Small chromatography cartridges, up to 29 mm across at their lower end, stand upright on an instrument's deck, and this adapter centres them. The deck is 3 mm thick with 52 mm holes. In some places a loose 3 mm plate with the same hole, rounded to 68 mm across, lies on top. Users swap adapters by hand without tools, and solvent drips on them. Each instrument has two: 600 a year.

Since users lift it out by hand, the ring just drops into its hole. A 51.6 mm spigot leaves 0.4 mm of play in the 52 mm hole. It is 6 mm long, enough to pass through both loose plate and deck.

A 68 mm flange, 4 mm thick, rests 8 mm wide all round and matches the plate's outline. Above it a 44 mm neck rises to 12 mm, which gives fingers something to grip and makes the bore 18 mm long, so the cartridge stands straight. The bore is 30 mm, with a 1 mm lead-in at the top.

Acetal turns cleanly, stands up to splashes and won't scratch the deck's paint. Spigot, flange and bore are cut in one chucking, so they run true to each other; the neck follows in soft jaws.

The part in FreeCAD (millimetres):

```python
"""Narrow ring."""

import FreeCAD as App
import Part
from FreeCAD import Vector

RING_HOLE = 52
RING_FLANGE = 68
NARROW_RING = (44, 30)


def turned(points):
    """A profile of (radius, z), revolved about z."""
    profile = [Vector(r, 0, z) for r, z in points]
    face = Part.Face(Part.makePolygon(profile + profile[:1]))
    return face.revolve(Vector(0, 0, 0), Vector(0, 0, 1), 360)


def ring(neck, bore):
    """A cartridge ring: z = 0 is the underside of its flange."""
    spigot, flange = RING_HOLE / 2 - 0.2, RING_FLANGE / 2
    return turned([(bore / 2, -6), (spigot - 0.5, -6), (spigot, -5.5), (spigot, 0), (flange, 0), (flange, 3), (flange - 1, 4), (neck / 2, 4),
                   (neck / 2, 11), (neck / 2 - 1, 12), (bore / 2 + 1, 12), (bore / 2, 11)])


result = ring(*NARROW_RING)
Part.show(result)
```
